We need the rear half of the hood over the robot's base. It slides off backward for access to the electrics. Datum: the deck's top, the base's centre and its centreline.

The skirt below is 480 mm wide, ends 310 back with 70 corners, and is 5 high. Don't stand proud of it. The front half meets yours 65 back. Posts 76.9 high stand 125 each side, 240 back, with M4 threads, and 186 each side under that joint. The mast takes up 124 each side, to 130 back.

Trim at the mast's foot, which reaches 199 out each side and 214 back, stands on your flat top, with 2.9 mm screws from below 165 out (90 and 145 back) and 95 out (192 back), both sides. A scanner hangs inside on the centreline, 240 back; its turret, 46 across, looks out, and its M4 screws are 36 each side. People will lean on it. 100 a year.

A shallow, open shell nearly half a metre wide is vacuum-forming work: one simple tool, and little cost at 100 a year. I start from 4 mm ABS, which thins to about 3.1 mm. That brings the top to 80 mm above the deck when it rests on the posts.

The rim is flush with the skirt and starts 1 mm above it. The side rises 14 mm with a slight draft, then slopes in by 35 mm to the flat top. The slope releases the part from the tool and stiffens the edge against leaning. The flat remains just under 400 mm wide, enough for the mast's trim.

All openings are routed after forming. The mast's cut-out runs to 136 mm back and is open toward the front, so the cover can slide away to the rear. The scanner gets a 48 mm hole, the M4 screws 5.2 mm holes and the trim screws 3.6 mm holes, with play for forming shrinkage. Only two screws hold it to the base. It is painted.

The model, in build123d:

```python
"""Rear top cover. Heights count from the floor: the deck's top is z = 216. +y points backward."""

import math
from functools import cache
from build123d import *

BASE_W, BASE_L, BASE_R = 480, 620, 70
COVER_Z = 222
COVER_TOP = 296
COVER_KNEE, COVER_INSET = 236, 36
COVER_T = 3.1                                 # a 4 mm sheet once it is formed
RECESS_W, RECESS_Y = 204, (-305, -281)
HOOD_SEAM, HOOD_SCREWS = 65, {-1: (20, -205), 1: (125, 240)}
LIDAR_AT = (0, -252)
REAR_LIDAR_AT = (0, 240)
LIDAR_EARS = 36
LIDAR_HOLE = 48
HEIGHT = 1520
MAST_X = 130
MAST_D = 130
FLARE_SCREWS = {-1: [(165, -90), (165, 40)], 1: [(165, 90), (165, 145)]}
APRON_SCREWS = {-1: [(85, -205), (140, -215)], 1: [(95, 192)]}
ADD, CUT, KEEP = Mode.ADD, Mode.SUBTRACT, Mode.INTERSECT
UNIT = {"x": Vector(1, 0, 0), "y": Vector(0, 1, 0), "z": Vector(0, 0, 1)}


def across(axis, at):
    return {"x": Plane.YZ.offset(at), "y": Plane.XZ.offset(-at), "z": Plane.XY.offset(at)}[axis]


def both(points):
    return [(s * p[0], *p[1:]) for p in points for s in (1, -1)]


def joined(arcs):
    """A face from corners, each a point or the start, middle and end of an arc."""
    edges = []
    for arc, following in zip(arcs, arcs[1:] + arcs[:1]):
        if len(arc) > 1:
            edges.append(Edge.make_three_point_arc(*arc) if len(arc) == 3 else Edge.make_line(*arc))
        if (following[0] - arc[-1]).length > 1e-6:
            edges.append(Edge.make_line(arc[-1], following[0]))
    return Face(Wire(edges))


def outline(points):
    """A polygon. A third number rounds that corner, or chamfers it if negative."""
    spots, arcs = [Vector(p[0], p[1]) for p in points], []
    for k, (p, here) in enumerate(zip(points, spots)):
        size = p[2] if len(p) > 2 else 0
        back, on = (spots[k - 1] - here).normalized(), (spots[(k + 1) % len(spots)] - here).normalized()
        if size > 0:
            half = math.acos(back.dot(on)) / 2
            reach = size / math.tan(half)
            arcs.append([here + back * reach, here + (back + on).normalized() * (size / math.sin(half) - size), here + on * reach])
        else:
            arcs.append([here - back * size, here - on * size] if size else [here])
    return joined(arcs)


def rect(u0, u1, v0, v1, r=0):
    return outline([(u0, v0, r), (u1, v0, r), (u1, v1, r), (u0, v1, r)])


def disc(d, at=(0, 0)):
    return Face(Wire.make_circle(d / 2, Plane((at[0], at[1], 0))))


def pad(axis, a, b, sketch, mode=ADD):
    """Extrudes a sketch, or several, from a to b along the axis."""
    faces = [across(axis, a) * s for s in (sketch if isinstance(sketch, list) else [sketch])]
    extrude(faces, amount=b - a, dir=UNIT[axis], mode=mode)


def holes(axis, a, b, d, points):
    pad(axis, a, b, [disc(d, p) for p in points], CUT)


@cache
def cover_skin(wall=0, below=0):
    slant = math.hypot(1, (COVER_INSET - 1) / (COVER_TOP - COVER_KNEE))
    rise = (COVER_INSET - 1) / (COVER_TOP - COVER_KNEE)
    draft = 1 / (COVER_KNEE - COVER_Z)
    knee = COVER_KNEE - wall * (slant - 1) / (rise - draft)
    edge = outline([(0, COVER_Z - below), (BASE_R - wall + draft * below, COVER_Z - below), (BASE_R - wall - draft * (knee - COVER_Z), knee, 30 - wall),
                    (BASE_R - COVER_INSET - wall * (slant - rise), COVER_TOP - wall, 8 - wall), (0, COVER_TOP - wall)])
    x, y = BASE_W / 2 - BASE_R, BASE_L / 2 - BASE_R
    with BuildPart() as p:
        pad("z", COVER_Z - below, COVER_TOP - wall, rect(0, x, 0, y))
        pad("y", 0, y, Pos(x, 0) * edge)
        pad("x", 0, x, Pos(y, 0) * edge)
        revolve(across("y", y) * (Pos(x, 0) * edge), Axis((x, y, 0), (0, 0, 1)), 90)
        mirror(about=Plane.YZ)
        mirror(about=Plane.XZ)
    return p.part


LIDAR_HOLES, REAR_LIDAR_HOLES = (both([(LIDAR_EARS, y)]) for _, y in (LIDAR_AT, REAR_LIDAR_AT))


def recess_plan(grow=0):
    return rect(-RECESS_W / 2 - grow, RECESS_W / 2 + grow, RECESS_Y[0] - grow, RECESS_Y[1] + grow, 10 + grow)


def mast_opening():
    return rect(-MAST_X, MAST_X, -6, MAST_D + 6, 12)


FOOT_SCREWS = {end: both(FLARE_SCREWS[end] + APRON_SCREWS[end]) for end in (-1, 1)}
end = 1

with BuildPart() as p:
    add(cover_skin())
    add(cover_skin(COVER_T, 1), mode=CUT)
    pad("y", HOOD_SEAM + end * 0.2, end * BASE_L, rect(-BASE_W, BASE_W, 0, HEIGHT), KEEP)
    pad("z", COVER_Z, COVER_TOP, [recess_plan() if end < 0 else disc(LIDAR_HOLE, REAR_LIDAR_AT), mast_opening()], CUT)
    holes("z", COVER_TOP - 5, COVER_TOP, 5.2, both([HOOD_SCREWS[end]]) + REAR_LIDAR_HOLES * (end > 0))
    holes("z", COVER_TOP - 5, COVER_TOP, 3.6, FOOT_SCREWS[end])

result = p.part
```
